A slim aluminium post, 10 mm thick and 40 mm wide, rises 278 mm from its foot and holds two proximity switches only 1 mm from a moving press plate. If someone leans on it, the switches lose their distance. This part braces the post on the side away from the plate.

The foot extends 55 mm beyond the post's back face. It has a hole for an M4 screw from below, 20 mm from that face, and the post has one 28 mm above the foot. The foot's own two M6 screws stand 40 mm behind the post's back face, 20 mm to either side of the middle. The lower switch sits 193 mm up, so keep below 180 mm. Count on 50 N at the post's top, pushing it toward the brace. Twenty are needed a year.

Alone, the post bends 1.6 mm at its top under 50 N (F L³ / 3EI with 278 mm and 3,333 mm⁴), more than the switches' whole gap. A brace 130 mm high cuts the free length to 148 mm and the bend to about 0.4 mm, with the post's slope at the brace's tip included. It also stays well below the lower switch.

The shape is a triangle, 50 mm long on the foot, with its two tips cut 5 mm blunt. At 8 mm it is thick enough for an M4 thread in each seating edge, and narrow enough to leave the foot's own screws free.

I mill it flat from 6061 plate, the same metal as the post, and anodise it. One screw in each edge is enough for a push toward the brace, which presses post and rib together. Against a pull the other way, only the screw 28 mm up holds, so the rib helps little in that direction.

The model, in build123d:

```python
"""Switch rib. Origin under the foot, in the middle of the post's face toward the plate; x points away from the plate, z up.
The post's back face is at x = 10 and the foot's top at z = 12."""

import math
from build123d import *

X, Y, Z = Vector(1, 0, 0), Vector(0, 1, 0), Vector(0, 0, 1)
FOOTED = (Align.CENTER, Align.CENTER, Align.MIN)
PITCH = {3: 0.5, 4: 0.7, 5: 0.8, 6: 1, 8: 1.25, 10: 1.5, 12: 1.75, 16: 2, 24: 3}
TAP_DRILL = {3: 2.5, 4: 3.3, 5: 4.2, 6: 5, 8: 6.8, 10: 8.5, 12: 10.2, 16: 14, 24: 21}
DRILL_POINT = 140
SWITCH_POST = (10, 40, 290)
SWITCH_FOOT = (70, 60, 12)
RIB = (50, 8, 130)
RIB_FOOT_X = 30
RIB_SCREW_Z = 40


def facing(at, way, across=None):
    """A place at a point, with its z along way."""
    return Plane(origin=at, x_dir=across, z_dir=way).location


def front(y):
    """The plane at y, with x to the right and z up."""
    return Plane.XZ.offset(-y)


def pegs(points, way, d, length, mode=Mode.ADD):
    with Locations(*[facing(p, way) for p in points]):
        Cylinder(d / 2, length, align=FOOTED, mode=mode)


def bores(points, way, d, depth):
    pegs(points, way, d, depth, Mode.SUBTRACT)


def cones(points, way, d0, d1, depth):
    with Locations(*[facing(p, way) for p in points]):
        Cone(d0 / 2, d1 / 2, depth, align=FOOTED, mode=Mode.SUBTRACT)


def drilled(points, way, d, depth):
    """Blind holes that end in the drill's point."""
    bores(points, way, d, depth)
    cones([Vector(p) + way * depth for p in points], way, d, 0, d / 2 / math.tan(math.radians(DRILL_POINT / 2)))


def tapped(points, way, m, depth):
    """Blind threads, drilled two pitches deeper."""
    drilled(points, way, TAP_DRILL[m], depth + 2 * PITCH[m])
    bores(points, way, m, depth)


def outline(points, plane=Plane.XY, corners=(), radius=0):
    """A polygon, with the corners of those numbers rounded."""
    with BuildSketch() as sketch:
        Polygon(*points, align=None)
        if corners:
            fillet([sketch.vertices().sort_by_distance((*points[k], 0))[0] for k in corners], radius)
    return plane * sketch.sketch


(length, thick, height), x, z = RIB, SWITCH_POST[0], SWITCH_FOOT[2]
with BuildPart() as part:
    extrude(outline([(x, z), (x + length, z), (x + length, z + 5), (x + 5, z + height), (x, z + height)], front(-thick / 2)), thick, dir=Y)
    tapped([(x, 0, RIB_SCREW_Z)], X, 4, 12)
    tapped([(RIB_FOOT_X, 0, z)], Z, 4, 10)

result = part.part
```
